Each time a battery cartridge is pushed in or drawn out, its plug pushes or pulls a socket at the back of the bay. The socket stands on two posts and needs a second hold at its top, on the steel bulkhead. Two per module, 8,000 a year.

Heights are from the case's underside, distances from the bulkhead's rear face.
- Socket: 36.5 mm wide, top face 29.2 mm up, reaching 32 mm behind the bulkhead. Its middle is 20 mm above the floor sheet in which the posts are pressed.
- Two M3 screws pass down through it into the posts, 19 mm apart, 17 mm behind the bulkhead.
- The bulkhead is 1.2 mm galvanised steel. Its window for the socket ends 30.2 mm up, and a cable mount begins 48.5 mm up.
- Load: allow a cartridge's weight, 7.5 kg, in both directions.

On its posts alone the socket would put 7.5 x 9.81 = 74 N on a 20 mm lever, about 1.5 N m, into posts pressed in thin sheet. A bracket from the socket's top to the bulkhead takes the force there instead.

It is an L of 1.2 mm galvanised steel, the bulkhead's own material, so it can be spot welded. For 8,000 a year a small die pierces and blanks it, and one bend follows.

The foot lies on the socket, 32 mm wide and 23 mm long, and is held by the socket's own two screws. A plug going in bends the upright leg away from the bulkhead. With the welds about 7 mm above the foot, that makes 74 x 7 / (32 x 1.2² / 6) = 67 N/mm², which mild steel bears easily.

The holes are 3.8 mm for M3, so that the welded bracket need not line up exactly with the posts. The upright leg is 13 mm high: above the bend it has 10.6 mm of flat for the welds, and it ends below the cable mount.

The model, in OpenSCAD:

```openscad
// Socket stay. Leads the force of plugging from the top of a bay socket into the bulkhead.
// x = 0 is the socket's middle, z = 0 the case's underside, and y = 0 the module's front, 295.2 ahead of the bulkhead's rear face.

$fn = 96;

T = 1.2;
BEND_R = 1.2;
CORNER = BEND_R + T;
STANDOFF_H = 12;
BULKHEAD_Y = 294;
TRAY_L = 262;
TRAY_Y = BULKHEAD_Y - TRAY_L - 0.1;
PLUG_H = 16;
PLUG_LAP = 14.7;
PLUG_HOLES = 19;
PLUG_HOLE_Y = -33;
PLUG_Z = STANDOFF_H + PLUG_H / 2;
SOCKET_TOP = T + PLUG_Z + PLUG_H / 2;
STAY_W = 32;
STAY_L = 23;
STAY_H = 13;
BOTH = [-1, 1];
SOCKET_POST_Y = TRAY_Y + TRAY_L - PLUG_HOLE_Y - PLUG_LAP;
eps = 0.01;

function arc(centre, r, from, to, steps = $fn / 4) =
    [for (i = [0 : steps])
        let (a = from + (to - from) * i / steps)
        centre + r * [cos(a), sin(a)]];

// A bent strip, its outside corner at the origin: one leg up z, the other along y.
module folded(height, length, width) {
    bend = [CORNER, CORNER];
    rotate([90, 0, 90])
        linear_extrude(width, center = true)
            polygon(concat(
                [[0, height]],
                arc(bend, CORNER, 180, 270),
                [[length, 0], [length, T]],
                arc(bend, BEND_R, 270, 180),
                [[T, height]]
            ));
}

module holes(places, d, depth = T) {
    for (place = places)
        translate(place - [0, 0, depth + eps])
            cylinder(d = d, h = depth + 2 * eps);
}

back = BULKHEAD_Y + T;
level = SOCKET_TOP;

module stay() {
    difference() {
        translate([0, back, level])
            folded(STAY_H, STAY_L, STAY_W);
        holes([for (hand = BOTH) [hand * PLUG_HOLES / 2, SOCKET_POST_Y, level + T]], 3.8);
    }
}

stay();
```
